Base of a 1 kg pet robot, 50,000 a year. It closes the belly and carries the drive. Datum: floor under the axle's middle; x to the tail, z up.

- Upper shell: meets at z=24.5; radius 84 about x=53.5, nose to x=-54.5. Bosses (-30,±45.5,50), (62,±61,35), (116,±35,35).
- Gear motors: axis z=37.5; gearbox Ø20, |y|=32–49; bearing 9x4 from |y|=50.4. Clamps land at (±15,±41), (±15,±50.4).
- Tyres: Ø75 from |y|=58, each pushing up with 35 N.
- Caster: axis x=109; bearings 9x4 from z=32.5 and 37.5; sweeps radius 23.9 up to z=18.8, and 21 from there to z=28.3.
- Treat chute: x=34, 22 square.
- Charging pads: middle (106.4,±46), 13 wide; screws (96,±46,27.3).
- Boards: (-43.5,±20,26.3), (-17.5,±32,26.3), (121.5,±24.5,34), (53,48.5,28.4), (65,48.5,28.4).
- Lock sliders 1.6 thick, radius 78 about x=53.5, 86° either side of the tail.
- Speaker 25x15x7, radius 78, 59° left.
- Card slot: (-30,13).
- Power slider: (-37.5,-22), opening 7x13. Reset hole: (-30,-13).

Axle, caster and shell screws have to line up, so one moulding holds them all. PC-ABS takes the knocks of an indoor vehicle, and the floor is 1.8 mm thick.

The motors are laid in from above. Their saddles are ribs, 1.3 mm thick under the gearbox, that stop at axle height, so they form open half-seats for gearbox and bearing, and the clamps close them. The gearbox ribs are rounded into the floor by 0.6 mm.

The caster well has a radius of 22 mm and a roof at z = 29.8, which leaves 1 mm beside the sweeping caster and 1.5 mm above it. Its boss has a 1 mm shoulder between the two bearings, so one enters from below and the other from above.

The six shell screws enter from below through hollow posts, which keeps their heads out of sight. Only the socket at (-30,-45.5) is snug, with 0.1 mm a side round the upper shell's boss. Front and rear screws are 146 mm apart, where two mouldings can differ by 0.2%, or 0.3 mm, and a pair of snug sockets takes up only 0.2 mm, so with six of them the shells could jam as they close. The socket at (116,-35) is therefore a slot of 4.7 x 5.4 mm that points at the snug one, the other four are 5.4 mm wide, and all screw holes but the first are 3 mm. A lip 2 mm high stands inside the upper shell and lines up the seam. The chute hole widens downward, so treats don't catch.

CAD program (build123d, mm):

```python
"""Chassis. The belly tray, with the lower halves of the wheel wells, motor saddles, caster well and treat chute."""

import math
from build123d import *

WALL, THIN, RIB, DRAFT = 1.8, 1.6, 1.3, 0.6
SCREW_D = 2.2
PILOT_D = 1.7
PILOT_L = 6
CLEAR_D = 2.5
BOSS_D = 4.5
WELL_D, WELL_OUT = 4.9, 7.7  # a screw head's well, and the hollow post round it
SNUG_PLAY, FREE_PLAY, FREE_D = 0.2, 0.9, 3  # a boss's room in a socket that locates and in one that doesn't, and the latter's screw hole
CORNER_R, ROOT_R = 0.9, 0.6  # inside corners between walls, and at the roots of bosses and saddles
AXLE_Z = 37.5
BELLY_Z = 19.3
SEAM_Z = 24.5
FLOOR_Z, BELLY_INSET, LIP_Z = BELLY_Z + WALL, 3.5, SEAM_Z + 2
DRUM_X, DRUM_R, DRUM_LEAN = 53.5, 84, 2.8
BROW_Z = 108  # the head's half outline at the seam and at the brow, from the nose round to the back
NOSE_LOW = [(-54.5, 0), (-52.4, 22), (-46, 42), (-33, 59), (-15, 66.5), (1, 60), (10, 42), (14.5, 21), (16, 0)]
NOSE_HIGH = [(-41, 0), (-39.3, 20), (-34.3, 38), (-25, 53), (-12, 59.3), (0.8, 54.5), (9.3, 40), (13.6, 21), (15, 0)]
ARCH_X, ARCH_R, ARCH_Y = 0.5, 40, 56.2
GEARBOX_D = 20
MOTOR_FLATS = 15
MOTOR_Y = 7
GEARBOX_Y = 32
FACE_Y = 49
BEARING_D = 9
BEARING_W = 4
BEARING_Y = 50.4
HUB_HOLE = 7.8
CLAMP_X = 15
CLAMP_Y = 41
CLAMP_SCREWS = [(x, y) for x in (-CLAMP_X, CLAMP_X) for y in (CLAMP_Y, BEARING_Y)]  # at the gearbox and at the wheel bearing
CASTER_X = 109
CASTER_WELL_R = 22
CASTER_ROOF = 29.8
SWIVEL_Z = (32.5, 37.5)
CLIP_Z = SWIVEL_Z[1] + BEARING_W + 0.1
SHELL_SCREWS = [(-30, 45.5, 50), (62, 61, 35), (116, 35, 35)]  # x, y and the height at which the shells meet
DRIVE_Z, DRIVE_SCREWS = 26.3, [(-43.5, 20), (-17.5, 32)]
POWER_AT, RESET_AT, CARD_AT, CARD_SIZE = (-37.5, -22), (-30, -13), (-30, 13), (17, 17)
PAD_X = 107
PAD_Y = 46
PAD_W = 13
PAD_Z = 27.3
PAD_SCREW_X = 96
PAD_MIDDLE = PAD_X - 0.6
CONTACT_Z = 28.4
CONTACT_SCREWS = [(53, 48.5), (65, 48.5)]
PINS_AT = (59, 14)
SAFETY_AT = (59, 32)
TAIL_BOARD_Z, TAIL_SCREW = 34, (121.5, 24.5)
SPEAKER_WAY = -59
SPEAKER_R = 78.3
SPEAKER_Z = 35.6
SPEAKER_SIZE = (25, 15, 7)
LOCK_WAY = 86
LOCK_Z = 33.5
SLIDER_V = 78
SLIDER_T = 1.6
SLIDER_H = 9
KNOB_BACK, KNOB_LEGS, KNOB_BARB, RAIL_HALF, FORK_U = 3.3, 3, 0.4, 14.5, 5.5  # the knob's head and snap legs, and the slider's guides
DETENT_Z = 28.4
DETENT_SPAN = 22
CUP_X = 59
CUP_Z = 34
SEAT_PLAY = 0.5
POCKET_R = 25
OUTLET_X = CUP_X - POCKET_R
CHUTE_W = 21.8


def tan(degrees):
    return math.tan(math.radians(degrees))


def both(*points):
    """Each point and its twin on the other side."""
    return [(p[0], side * p[1], *p[2:]) for p in points for side in (-1, 1)]


def box(x0, x1, y0, y1, z0, z1):
    return Solid.make_box(x1 - x0, y1 - y0, z1 - z0, Plane((x0, y0, z0)))


def rod(d, z0, z1):
    return Solid.make_cylinder(d / 2, z1 - z0, Plane((0, 0, z0)))


def cross_rod(d, y0, y1, z=0):
    return Solid.make_cylinder(d / 2, y1 - y0, Plane((0, y0, z), z_dir=(0, 1, 0)))


def turned(*profile):
    """An (r, z) profile turned about z; a third figure is that corner's radius."""
    face = Face(Wire.make_polygon([(r, 0, z) for r, z, *_ in profile]))
    for r, z, radius in (p for p in profile if len(p) == 3):
        face = face.fillet_2d(radius, [face.vertices().sort_by_distance((r, 0, z))[0]])
    return Solid.revolve(face, 360, Axis.Z)


def post(d, root, tip, draft=DRAFT):
    """A drafted boss or core pin, d across at its tip."""
    return turned((0, root), (d / 2 + abs(tip - root) * tan(draft), root), (d / 2, tip), (0, tip))


def floor_post(d, tip):
    """A drafted boss on the chassis's floor, rounded into it."""
    root = d / 2 + (tip - FLOOR_Z) * tan(DRAFT)
    return turned((0, FLOOR_Z - 0.5), (root + ROOT_R + 0.1, FLOOR_Z - 0.5), (root + ROOT_R + 0.1, FLOOR_Z), (root, FLOOR_Z, ROOT_R), (d / 2, tip), (0, tip))


def pilot(mouth, way, depth=PILOT_L, d=PILOT_D):
    """A hole with a lead-in, running up (1) or down (-1) from its mouth; a screw's pilot is drafted, a seat is not."""
    taper = tan(0.7) if d < SCREW_D else 0
    return turned((0, mouth), (d / 2 + 0.3, mouth), (d / 2 + 2.5 * taper, mouth + way * 0.4), (d / 2 - (depth - 2.9) * taper, mouth + way * depth), (0, mouth + way * depth))


def drafted(face, root, tip, draft=DRAFT):
    """A face on XY, extruded from root to tip and narrowing on the way."""
    face = face if face.normal_at().Z > 0 else -face
    solid = Solid.extrude_taper(face, (0, 0, abs(tip - root)), draft) if draft else Solid.extrude(face, (0, 0, abs(tip - root)))
    return Pos(0, 0, root) * (solid if tip > root else solid.mirror(Plane.XY))


def outline(points, r=0):
    face = Face(Wire.make_polygon(points))
    return face.fillet_2d(r, face.vertices()) if r else face


def rounded(x0, x1, y0, y1, r=0):
    return outline([(x0, y0), (x1, y0), (x1, y1), (x0, y1)], r)


def block(x0, x1, y0, y1, root, tip, r=0, draft=DRAFT):
    """A drafted rib, pad or pocket with these sizes at its tip."""
    grow = abs(tip - root) * tan(draft)
    return drafted(rounded(x0 - grow, x1 + grow, y0 - grow, y1 + grow, r and r + grow), root, tip, draft)


def square(w, root, tip, r=4):
    return block(-w / 2, w / 2, -w / 2, w / 2, root, tip, r)


def pair(*solids):
    """Features of the right side, and their mirror images."""
    return [*solids, *(s.mirror(Plane.XZ) for s in solids)]


def screw_well(floor, seat, top, boss=BOSS_D):
    """The hollow of a post that a screw enters from below: the head's well, the hole, and the socket for the other piece's boss."""
    return [post(WELL_D, floor - 0.1, seat), rod(CLEAR_D, seat - 1, top + 0.5),
            turned((0, top), ((boss + SNUG_PLAY) / 2, top), ((boss + SNUG_PLAY) / 2, top + 0.6), (boss / 2 + 0.4, top + 1.01), (0, top + 1.01))]


def slot(length, width):
    with BuildSketch() as shape:
        SlotOverall(length, width)
    return shape.face()


def screw_wells(places, floor, boss=BOSS_D):
    """The hollows of a wide pattern of posts: the first socket is snug, the second a slot that points at the first, and the others leave their bosses free."""
    (x0, y0, z0), (x1, y1, z1), *others = places
    slack, snug, free = FREE_PLAY - SNUG_PLAY, boss + SNUG_PLAY, boss / 2 + FREE_PLAY / 2
    socket = Solid.make_loft([Pos(0, 0, z1 + z) * slot(d + slack, d).outer_wire() for z, d in ((0, snug), (0.6, snug), (1.01, snug + 0.6))], ruled=True)
    hollows = [*(Pos(x0, y0) * s for s in screw_well(floor, z0 - WALL, z0, boss)), Pos(x1, y1) * Rot(0, 0, math.degrees(math.atan2(y1 - y0, x1 - x0))) * socket]
    hollows += [Pos(x, y, z) * turned((0, 0), (free, 0), (free, 0.6), (free + 0.2, 1.01), (0, 1.01)) for x, y, z in others]
    return hollows + [Pos(x, y) * s for x, y, z in places[1:] for s in (post(WELL_D, floor - 0.1, z - WALL), rod(FREE_D, z - WALL - 1, z + 0.5))]


def edges_at(shape, z):
    """The level edges at a height."""
    return shape.edges().filter_by(lambda e: all(abs((e @ t).Z - z) < 0.001 for t in (0, 0.3, 0.6)))


def drum(inset, z0, z1):
    """The leaning round wall that the tail and the module share."""
    r0, r1 = (DRUM_R - (z - SEAM_Z) * tan(DRUM_LEAN) - inset for z in (z0, z1))
    return Solid.make_cone(r0, r1, z1 - z0, Plane((DRUM_X, 0, z0), x_dir=(-1, 0, 0), z_dir=(0, 0, 1)))


def nose_points(inset, z):
    """The outline of apron and head at a height, from the back round the right side."""
    t = (z - SEAM_Z) / (BROW_Z - SEAM_Z)
    half = [Vector(low) * (1 - t) + Vector(high) * t for low, high in zip(NOSE_LOW, NOSE_HIGH)]
    ring = half[::-1] + [Vector(p.X, -p.Y) for p in half[1:-1]]
    curve = Edge.make_spline(ring, periodic=True, parameters=list(range(len(ring) + 1)))
    return [p + curve.tangent_at(p).rotate(Axis.Z, 90) * inset for p in ring]


def nose_wire(inset, z, height=None):
    ring = [p + Vector(0, 0, z if height is None else height) for p in nose_points(inset, z)]
    return Wire([Edge.make_spline(ring, periodic=True, parameters=list(range(len(ring) + 1)))])


def nose(inset, z0, z1):
    return Solid.make_loft([nose_wire(inset, z0), nose_wire(inset, z1)], ruled=True)


def on_drum(degrees, r=0, z=0):
    """A place on the round wall: z points out of it, y up."""
    out = Vector(1, 0).rotate(Axis.Z, degrees)
    return Location(Plane(Vector(DRUM_X, 0, z) + out * r, x_dir=out.rotate(Axis.Z, 90), z_dir=out))


def wall_r(z):
    return DRUM_R - (z - SEAM_Z) * tan(DRUM_LEAN)


LOCK = Pos(DRUM_X, 0) * Rot(0, 0, LOCK_WAY - 90)  # the right lock: x (u) runs along the wall, y (v) outward
SPEAKER = on_drum(SPEAKER_WAY, SPEAKER_R, SPEAKER_Z) * Rot(-DRUM_LEAN, 0, 0)

well_back = ARCH_X + ARCH_R
with BuildPart() as room:
    add(Solid.make_loft([nose_wire(5, SEAM_Z, FLOOR_Z), nose_wire(3.1, LIP_Z)], ruled=True))
    with Locations((DRUM_X, 0)):
        add(turned((0, FLOOR_Z), (DRUM_R - 5, FLOOR_Z), (wall_r(LIP_Z) - 3.1, LIP_Z), (0, LIP_Z)))
    add(box(-70, 150, -95, 95, LIP_Z, 60))
    add(pair(block(-80, well_back + WALL, BEARING_Y + BEARING_W + 0.2, 100, BELLY_Z, AXLE_Z + 1)), mode=Mode.SUBTRACT)
    fillet(edges_at(room.part, FLOOR_Z), CORNER_R)
with BuildPart() as part:
    add(Solid.make_loft([nose_wire(BELLY_INSET, SEAM_Z, BELLY_Z), nose_wire(0.03, SEAM_Z, SEAM_Z - 1), nose_wire(0, SEAM_Z)], ruled=True))
    with Locations((DRUM_X, 0)):
        add(turned((0, BELLY_Z), (DRUM_R - BELLY_INSET, BELLY_Z), (DRUM_R - 0.03, SEAM_Z - 1), (DRUM_R, SEAM_Z), (0, SEAM_Z)))
    add([nose(WALL + 0.2, SEAM_Z, AXLE_Z), drum(WALL + 0.2, SEAM_Z, AXLE_Z)])
    add(room.part, mode=Mode.SUBTRACT)
    add(pair(*(block(-70, well_back, ARCH_Y + 0.1, 100, z, SEAM_Z) for z in (BELLY_Z - 1, AXLE_Z + 1))), mode=Mode.SUBTRACT)
    # saddles of motor, gearbox and wheel bearing
    saddles = [block(-11.6, 11.6, y, y + RIB, FLOOR_Z, AXLE_Z) for y in (GEARBOX_Y - RIB - 0.2, GEARBOX_Y + 3, FACE_Y - 4)]
    saddles += [block(-7, 7, FACE_Y + 0.2, BEARING_Y - 0.2, FLOOR_Z, AXLE_Z), block(-7, 7, BEARING_Y + 2.1, BEARING_Y + 5, FLOOR_Z, AXLE_Z)]
    add(pair(*saddles))
    fillet(edges_at(part.part, FLOOR_Z).filter_by(lambda e: abs(e.center().X) < CLAMP_X and MOTOR_Y < abs(e.center().Y) < BEARING_Y + 1), ROOT_R)
    add(pair(cross_rod(GEARBOX_D + 0.1, GEARBOX_Y + 1, FACE_Y - 1, AXLE_Z), cross_rod(HUB_HOLE, FACE_Y - 1, ARCH_Y + 1, AXLE_Z),
             cross_rod(BEARING_D, BEARING_Y + 1, BEARING_Y + BEARING_W, AXLE_Z),
             block(-MOTOR_FLATS / 2 - 0.05, MOTOR_FLATS / 2 + 0.05, GEARBOX_Y - 3, GEARBOX_Y + 1, AXLE_Z + 1, AXLE_Z - GEARBOX_D / 2 - 0.1)), mode=Mode.SUBTRACT)
    # caster well and bearing boss, chute, lock rails, speaker holder
    inner, outer, low = SLIDER_V - 1.4, SLIDER_V + KNOB_BACK - 0.25, LOCK_Z - KNOB_LEGS / 2 - KNOB_BARB - 0.3
    fences = [block(-RAIL_HALF + 0.5, -FORK_U - 1.5, inner + 0.1, SLIDER_V + 0.5, low, LOCK_Z + 3), block(-10, -FORK_U - 1.5, SLIDER_V + 1, outer, low, LOCK_Z + 3)]  # keep the slider upright while the shells close
    rail = block(-RAIL_HALF, RAIL_HALF, inner, outer, FLOOR_Z, low).fuse(*fences) & Rot(0, 0, 180) * turned(
        (0, FLOOR_Z), (DRUM_R - 4.2, FLOOR_Z), (DRUM_R - WALL - 0.4, SEAM_Z), (wall_r(AXLE_Z) - WALL - 0.4, AXLE_Z), (0, AXLE_Z))
    w, h, deep = SPEAKER_SIZE
    cradle = Pos(DRUM_X, 0) * Rot(0, 0, SPEAKER_WAY)
    holder = [block(SPEAKER_R - deep - 3, SPEAKER_R - 1.5, y - RIB / 2, y + RIB / 2, FLOOR_Z, SPEAKER_Z + 5) for y in (-w / 3, w / 3)]
    holder += [block(SPEAKER_R - deep, SPEAKER_R - 1.5, y - RIB / 2, y + RIB / 2, FLOOR_Z, SPEAKER_Z) for y in (-w / 2 - 1, w / 2 + 1)]
    well_r, well_top = CASTER_WELL_R + WALL, CASTER_ROOF + THIN
    well = turned((0, BELLY_Z + 1), (well_r + 1.5, BELLY_Z + 1), (well_r + 1.5, FLOOR_Z), (well_r + 0.11, FLOOR_Z, CORNER_R), (well_r, well_top, CORNER_R + THIN), (0, well_top))
    add([Pos(CASTER_X, 0) * well, Pos(CASTER_X, 0) * post(BEARING_D + 3.4, CASTER_ROOF, SWIVEL_Z[1] + BEARING_W),
         Pos(OUTLET_X, 0) * square(CHUTE_W + 4.2, FLOOR_Z, CUP_Z - SEAT_PLAY - WALL - 0.1, 6.6), *pair(LOCK * rail.solid()), *(cradle * s for s in holder)])
    fillet(edges_at(part.part, FLOOR_Z).filter_by(lambda e: (e.center() - Vector(OUTLET_X, 0, FLOOR_Z)).length < CHUTE_W - 3), CORNER_R)
    groove = [block(-RAIL_HALF - 1, RAIL_HALF + 1, SLIDER_V - 0.15, SLIDER_V + SLIDER_T + 0.15, AXLE_Z, LOCK_Z - SLIDER_H / 2 - 0.15),
              block(-DETENT_SPAN / 2 - 1.4, DETENT_SPAN / 2 + 1.4, SLIDER_V - 0.1, SLIDER_V + SLIDER_T + 0.1, LOCK_Z, DETENT_Z),
              block(-DETENT_SPAN / 2, DETENT_SPAN / 2, SLIDER_V, SLIDER_V + SLIDER_T, LOCK_Z - 4, FLOOR_Z + 3)]
    add([*pair(*(LOCK * s for s in groove)), SPEAKER * box(-w / 2 - 0.1, w / 2 + 0.1, -h / 2, h, -deep, 1), Pos(OUTLET_X, 0) * square(CHUTE_W + 0.8, BELLY_Z - 1, CUP_Z, 5)], mode=Mode.SUBTRACT)
    with Locations((CASTER_X, 0)):
        seat, (lower, upper) = BEARING_D / 2 - 0.02, SWIVEL_Z
        add(turned((0, BELLY_Z), (CASTER_WELL_R + 0.2, BELLY_Z), (CASTER_WELL_R, CASTER_ROOF, CORNER_R), (seat + 0.6, CASTER_ROOF), (seat + 0.15, CASTER_ROOF + 0.6), (seat + 0.1, lower - 0.3),
                   (seat, lower), (seat, lower + BEARING_W), (seat - 0.9, lower + BEARING_W), (seat - 0.9, upper), (seat, upper), (seat, upper + BEARING_W - 0.4),
                   (seat + 0.5, CLIP_Z), (0, CLIP_Z)), mode=Mode.SUBTRACT)
    # screw bosses and posts
    bosses = [*both(*((*p, AXLE_Z) for p in CLAMP_SCREWS), (PAD_SCREW_X, PAD_Y, PAD_Z), (*TAIL_SCREW, TAIL_BOARD_Z), *((*p, DRIVE_Z) for p in DRIVE_SCREWS)),
              *((*p, CONTACT_Z) for p in CONTACT_SCREWS)]
    add([*(Pos(x, y) * floor_post(BOSS_D, z) for x, y, z in bosses), *(Pos(x, y) * floor_post(WELL_OUT, z + 1) for x, y, z in both(*SHELL_SCREWS)),
         *(Pos(x, y) * block(-7, 7, -RIB / 2, RIB / 2, FLOOR_Z, CONTACT_Z) for x, y in (PINS_AT, SAFETY_AT))])
    front, *others, rear, last = both(*SHELL_SCREWS)  # the left front post locates the upper shell, and the left rear one keeps it from turning
    add([*(Pos(x, y) * pilot(z, -1, max(z - FLOOR_Z, min(PILOT_L + 2, z - BELLY_Z)) - 1) for x, y, z in bosses),
         *screw_wells([front, rear, *others, last], BELLY_Z)], mode=Mode.SUBTRACT)
    # openings in the belly
    with BuildSketch(Plane.XY.offset(BELLY_Z)):
        with Locations(POWER_AT):
            RectangleRounded(7, 13, 2)
        with Locations(RESET_AT):
            Circle(0.8)
        with Locations(CARD_AT):
            RectangleRounded(*CARD_SIZE, 2)
    extrude(amount=WALL + 0.5, mode=Mode.SUBTRACT)
    with Locations(*both((PAD_MIDDLE, PAD_Y))):
        add(block(-6.6, 6.6, -PAD_W / 2 - 0.15, PAD_W / 2 + 0.15, SEAM_Z - 1.5, BELLY_Z), mode=Mode.SUBTRACT)

result = part.part
```
